An idler pulley returns the toothed belt that lifts a machine's head. It needs an axle that sticks out from a plate on one side only.

- Datum: the pulley's front face, with distances running back toward the plate.
- The pulley is 40 mm wide and turns on two 6002 bearings (15 mm bore, 9 mm wide, inner ring 20.4 mm outside), one at each end, with a loose spacer between their inner rings.
- Behind it, a 7 mm spacer with a flange 48 mm across seats on the plate at 47 mm.
- The plate is 25 mm thick, with an upright slot 12.5 mm wide. The axle slides in it to tension the belt, and is then locked from behind.
- An M6 screw from below draws the axle down, 8 mm in front of the datum.
- Each belt run pulls up to 2300 N, so 4600 N acts at the pulley's middle.
- Humid air, some spray.
- 30 a year.

The bearings set the main diameter at 15 mm. At the rear bearing's back the moment is 4600 N x 20 mm = 92 N m, or 280 MPa if the pin had to carry it alone. Soft stainless would yield there, so I turn the pin from 420, which also stands the damp.

The head is 20 mm across, so it bears on the inner ring only. It is 16 mm long, with a cross hole tapped M6 at its middle for the tensioning screw.

The 15 mm seat ends at 46 mm, 1 mm short of the plate. The nut therefore clamps the bearings and spacers, and not the pin's own shoulder. From there an M12 end runs to 90 mm, enough for the plate, a washer and a lock nut.

That thread must not bend. At the plate the moment is 4600 x 27 = 124 N m. The 48 mm flange carries it as long as the nut pulls with more than 124 / 0.024 = 5.2 kN. But the spacer meets the rear bearing's inner ring on only 20 mm, and there 92 N m tips the joint right over if the nut pulls with less than 92 / 0.010 = 9.2 kN. To stay shut all round it needs more: on a face 20 mm outside and 15.2 mm inside (133 mm2, section modulus 523 mm3) that is 92 000 x 133 / 523 = 23 kN. The flange, by the same sum, needs 19 kN. So 23 kN is the least.

An M12 can give that, but not easily. Tightened to 65 N m with a greased thread, the nut pulls with about 65 / (0.2 x 0.012) = 27 kN. That is 320 MPa in the thread, and up to 27 000 / 133 + 92 000 / 523 = 380 MPa at the spacer's rim. So the pin's 420 must be hardened and tempered, both spacers must be of the same steel, and the lock nut must be a full-height one, not a thin one.

The part in build123d (millimetres):

```python
"""Idler pin."""

from build123d import *

REAR = (0, 1, 0)
CUT = Mode.SUBTRACT
STANDING = (Align.CENTER, Align.CENTER, Align.MIN)
LEAD_IN = 0.5
GUIDE_H = 40
PAD_T = 12
GIRDER_Y = (-100, 50)
X_RAIL_Y = GIRDER_Y[0] - PAD_T
SLIDE_T = 25
CARRIAGE_BACK = X_RAIL_Y - GUIDE_H
CARRIAGE_FACE = CARRIAGE_BACK - SLIDE_T
BELT_Y = -204
PULLEY_W = 40
BEARING_BORE = 15
PIN_HEAD_D = 20
PIN_HEAD_L = 16
PULLEY_FRONT = BELT_Y - PULLEY_W / 2
IDLER_REACH = CARRIAGE_FACE - PULLEY_FRONT
PIN_L = IDLER_REACH + SLIDE_T + 18


def outline(plane, corners):
    """A sketch through corners (u, v) or (u, v, radius)."""
    with BuildSketch(plane) as sketch:
        Polygon(*[c[:2] for c in corners], align=None)
        for corner in corners:
            if len(corner) == 3:
                fillet(sketch.vertices().sort_by_distance(corner[:2])[0], corner[2])
    return sketch.sketch


def rod(d, start, way, length, mode=Mode.ADD):
    with Locations(Plane(start, z_dir=way)):
        Cylinder(d / 2, length, align=STANDING, mode=mode)


head, seat, shoulder = PIN_HEAD_D / 2, BEARING_BORE / 2, IDLER_REACH - 1
with BuildPart() as pin:
    revolve(outline(Plane.XZ, [(0, -PIN_HEAD_L), (head, -PIN_HEAD_L), (head, 0), (seat, 0), (seat, shoulder - LEAD_IN), (seat - LEAD_IN, shoulder),
                               (6, shoulder), (6, PIN_L - 1.2), (4.8, PIN_L), (0, PIN_L)]), Axis.Z)
    rod(6, (0, -head, -PIN_HEAD_L / 2), REAR, PIN_HEAD_D, CUT)

result = pin.part
```
